- Compound gear in a toy's wheel drive: it takes one 2.4:1 step and gives the next. Heights z run along its shaft from the driven wheel's lower face; mm.
- Turns on a fixed 1.5 mm steel pin, greased, at about 600 rpm.
- Driver: 10 teeth, module 0.5, 20 degrees, profile shift +0.3, z 3.55 to 5.5, centre distance 8.5.
- Driven: 24 teeth, shift -0.3, z 0 to 3.1, centre distance 8.5.
- Thrust pads of the case at z -0.1 and 5.15.
- Another wheel passes over it from z 5.5 up.
- With the motor stalled: 5.3 N on the teeth from the driver, 11.6 N on those to the driven wheel.
- Closed, lint-free case. 400,000 a year.

Two steps of 2.4:1 give 24 teeth for the large wheel and 10 for the small one. Shifts of -0.3 and +0.3 mirror the mates', so the centres stay at the standard 8.5 mm and the 10-tooth wheel keeps stout roots.

The large wheel lies from z 3.55 to 5.05, 0.45 mm clear of the wheels under and over it. The small one fills 0 to 3.55. With full-round roots the small wheel bears 11.6 x 0.85 x 6 / (3.1 x 0.82²) = 28 MPa and the 1.5 mm large one about 31, half of what acetal yields at.

Both are moulded as one piece without slides, since every tooth lies along the draw. The bore is 1.6 mm with a lead-in at each end. The gate sits in a dimple 0.4 mm deep on the upper face, so its stub can't rub on the wheel that passes over.

The model, in CadQuery:

```python
"""Second gear."""

import math
import cadquery as cq

GATE_D, GATE_LAND, GATE_SUNK = 0.8, 0.2, 0.4  # a pin gate, the floor round a gate, and the depth of the dimple or relief that takes its vestige
MODULE, PINION_TEETH, SMALL_TEETH, LARGE_TEETH = 0.5, 8, 10, 24
SHIFT = 0.3
BACKLASH = 0.05
PIN_PLAY = 0.1
ROOT_ROUND = 0.6 * MODULE  # height of the full-round root between two teeth
GEAR_X, GEAR_TOP = (0, 3.55, 5.5), (3.1, 5.05, 6.7)  # inner and outer faces of the output, second and first wheel; 0.45 lies between them
GEAR_GATE = (3.2, 0)
PIN_D = 1.5


PRESSURE = math.radians(20)


def tip_radius(teeth, shift):
    return MODULE * (teeth / 2 + 1 + shift) - {PINION_TEETH: 0.1, SMALL_TEETH: 0.05}.get(teeth, 0)


def half_tooth(teeth, shift, radius):
    """Half the angle that an involute tooth takes up at that radius."""
    involute = lambda a: math.tan(a) - a
    base = MODULE * teeth / 2 * math.cos(PRESSURE)
    thick = MODULE * (math.pi / 2 + 2 * shift * math.tan(PRESSURE)) - BACKLASH
    return thick / (MODULE * teeth) + involute(PRESSURE) - involute(math.acos(min(base / radius, 1)))


def spur(teeth, shift, z0, z1):
    """A spur gear with a tooth on +x and full-round roots. Under the base circle a large wheel's flanks are parallel, a small one's radial."""
    root, tip, base = MODULE * (teeth / 2 - 1.25 + shift), tip_radius(teeth, shift), MODULE * teeth / 2 * math.cos(PRESSURE)
    foot = min(root + ROOT_ROUND, base - 0.1)
    half = lambda r: half_tooth(teeth, shift, r) * (max(base / r, 1) if teeth > SMALL_TEETH else 1)

    def at(r, s, n):
        angle = 2 * math.pi * n / teeth + s * half(r)
        return r * math.cos(angle), r * math.sin(angle)

    gear = cq.Workplane("XY", origin=(0, 0, z0)).moveTo(*at(foot, -1, 0))
    for k in range(teeth):
        gear = (
            gear.lineTo(*at(base, -1, k))
            .threePointArc(at((base + tip) / 2, -1, k), at(tip, -1, k))
            .lineTo(*at(tip, 1, k))
            .threePointArc(at((base + tip) / 2, 1, k), at(base, 1, k))
            .lineTo(*at(foot, 1, k))
            .threePointArc(at(root, 0, k + 0.5), at(foot, -1, (k + 1) % teeth))
        )
    return gear.close().extrude(z1 - z0)


def bore(d, z0, z1):
    """A hole with a lead-in at both ends."""
    profile = [(0, z0), (d / 2 + 0.15, z0), (d / 2, z0 + 0.15), (d / 2, z1 - 0.15), (d / 2 + 0.15, z1), (0, z1)]
    return cq.Workplane("XZ").polyline(profile).close().revolve(360, (0, 0), (0, 1))


def gate_dimple(at, face):
    """It sinks a pin gate under a face that runs close to its neighbour."""
    radius, length = GATE_D / 2 + GATE_LAND, 2 * GATE_SUNK
    cone = cq.Solid.makeCone(radius, radius + length * math.tan(math.radians(10)), length)
    return cq.Workplane(obj=cone).translate((*at, face - GATE_SUNK))


def compound_gear(k):
    """Its z runs from the driven wheel's lower face. The small wheel reaches down to the large wheel that it drives."""
    return (
        spur(LARGE_TEETH, -SHIFT, GEAR_X[k], GEAR_TOP[k])
        .union(spur(SMALL_TEETH, SHIFT, GEAR_X[k - 1], GEAR_X[k]))
        .cut(bore(PIN_D + PIN_PLAY, GEAR_X[k - 1], GEAR_TOP[k]))
        .cut(gate_dimple(GEAR_GATE, GEAR_TOP[k]))
    )


def make_second_gear():
    return compound_gear(1)


result = make_second_gear()
```
